Job: house the motor of a robot arm's forearm joint and fix the whole joint in its casting. Datum: the front face, against the gear's fixed ring; z runs rearward.

- Gear ring: pilot 54 mm, 1 high, entering your part. Eight M3 screws on a 62 circle reach 4.5 in.
- Front bearing: 24 outside, z = 6 to 11, bonded.
- Stator: 60 outside, z = 13.6 to 23.6, bonded. Windings extend 4.5 beyond each end, 56.4 across.
- Rear shield: meets you at z = 29.7, with a 60 mm spigot 1 deep and four M2 screws.
- Casting: a face at z = 8.1 with eight M3 threads and a dowel hole for 3 mm on a 77 circle. Its bore is 70 to z = 15.4, then 68.6. A trim ring of 83.7 bore slides over the joint.

Peak torque into the casting is 82 N m. Motor heat leaves through you. Fifty a year.

Bearing and stator must share one axis, or the rotor's air gap is uneven. So the case is turned from 6061 bar, with stator bore, bearing seat and outside cut in one chucking. Aluminium also carries the winding's heat to the casting.

The mounting flange is 83.6 mm across and 4 mm thick, and bears on the casting's face at z = 8.1. Eight M3 screws of class 12.9 at 4 kN each hold 8 x 4000 x 0.15 x 0.0385 = 185 N m by friction, over twice the peak. A pressed dowel sets the angle.

Behind the flange the body is 69.9 mm, then 68 mm, to follow the bore. That leaves a 4 mm wall round the stator, just enough for the M2 threads.

The front windings would strike a flat floor, so a groove 57.4 mm across is sunk round the bearing's boss, 1 mm deeper than they reach. The threads for the gear's screws lie outside that groove and end in solid metal.

The model, in CadQuery:

```python
"""Motor case 20. Here z = 0 is the joint's output face; the front face, the brief's datum, lies at z = 41.8."""

import cadquery as cq

PITCH = {2: 0.4, 3: 0.5}
CLEAR = {3: 3.4}
CAP_HEAD = {3: 5.5}
BOND = 0.02  # play for retaining compound
RING_T = 1.2
CASE_SCREWS = 8
CASE_PLAY = 0.1
MOUNT_T = 4
EDGE = 0.3

od = 70
skin = 86  # the housing's diameter at its seam
band = 9  # width of the seam ring
seat, width = 24, 5  # the tube bearing's outside, width
bearing_height = 13  # of the output bearing's inner ring
cup_length, spline_width, pilot = 21.3, 7.5, 54
case_circle, case_thread, engagement = 62, 3, 4.5
motor_od, motor_stack, end_winding, rim = 60, 10, 4.5, 1.8
body_od, body_front, extra_wall, shield_thread = 68, 15, 4, 2  # motor case's diameter, length of its wider front part, extra front wall, shield's thread
mount_middle, mount_circle, mount_count = 47, 77, 8  # middle of the seam ring, screw circle of the mounting flange, count of its M3 screws (class 12.9)

# z runs inward from the output face
spline = bearing_height + cup_length
front = spline + spline_width
floor = front + 1.2
front_bearing = front + 2 + extra_wall
boss = front_bearing + width
stack = boss + 2.6
shield = stack + motor_stack + end_winding + 1.6
front_end = front + body_front
mouth = mount_middle - band / 2 + 0.4
flange = mouth + 3  # the screws' heads lie under the seam ring
face = flange + MOUNT_T
spigot = max(skin - 2 * RING_T, mount_circle + CAP_HEAD[3] + 0.1)

# Between the front bearing's boss and the case's wall: inner and outer diameter, floor
groove_inner, room, groove_floor = seat + 6, motor_od - 2 * rim + 1, stack - end_winding - 1


def holes(z, pcd, count, start, d, depth):
    """Cylinders on a screw circle; a negative depth runs toward -z."""
    return cq.Workplane("XY", origin=(0, 0, z)).polarArray(pcd / 2, start, 360, count).circle(d / 2).extrude(depth)


def blind_threads(z, pcd, count, start, d, depth, inward=1):
    """A thread, and the tap drill's hole two pitches deeper."""
    thread = holes(z, pcd, count, start, d, inward * depth)
    drill = holes(z, pcd, count, start, d - PITCH[d], inward * (depth + 2 * PITCH[d]))
    return thread.union(drill)


outer_r = (od - CASE_PLAY) / 2
spigot_r = spigot / 2
seat_r = (seat + BOND) / 2

case = (
    cq.Workplane("XZ")
    .polyline([
        (seat / 2 - 1.5, floor),
        (pilot / 2, floor),
        (pilot / 2, front + EDGE),
        (pilot / 2 + EDGE, front),
        (outer_r - EDGE, front),
        (outer_r, front + EDGE),
        # mounting flange, from the front to the back
        (outer_r, flange),
        (spigot_r - EDGE, flange),
        (spigot_r, flange + EDGE),
        (spigot_r, face - EDGE),
        (spigot_r - EDGE, face),
        (outer_r, face),
        (outer_r, front_end - EDGE),
        (outer_r - EDGE, front_end),
        (body_od / 2, front_end),
        (body_od / 2, shield),
        # motor's seat
        (motor_od / 2 + EDGE, shield),
        (motor_od / 2, shield - EDGE),
        (motor_od / 2, stack),
        (room / 2, stack),
        # winding groove
        (room / 2, groove_floor),
        (groove_inner / 2, groove_floor),
        (groove_inner / 2, boss),
        # bearing's seat
        (seat_r + EDGE, boss),
        (seat_r, boss - EDGE),
        (seat_r, front_bearing),
        (seat / 2 - 1.5, front_bearing),
    ])
    .close()
    .revolve(360, (0, 0, 0), (0, 1, 0))
)

# case screws, shield screws
case = case.cut(blind_threads(front, case_circle, CASE_SCREWS, 0, case_thread, engagement + 1.6 * PITCH[case_thread]))
case = case.cut(blind_threads(shield, (body_od + motor_od) / 2, 4, 22.5, shield_thread, 6.5, inward=-1))

# mount screws and dowel
case = case.cut(holes(flange, mount_circle, mount_count, 180 / mount_count, CLEAR[3], MOUNT_T))
case = case.cut(cq.Workplane("XY", origin=(0, 0, flange)).moveTo(0, mount_circle / 2).circle(3 / 2).extrude(MOUNT_T))

result = case
```
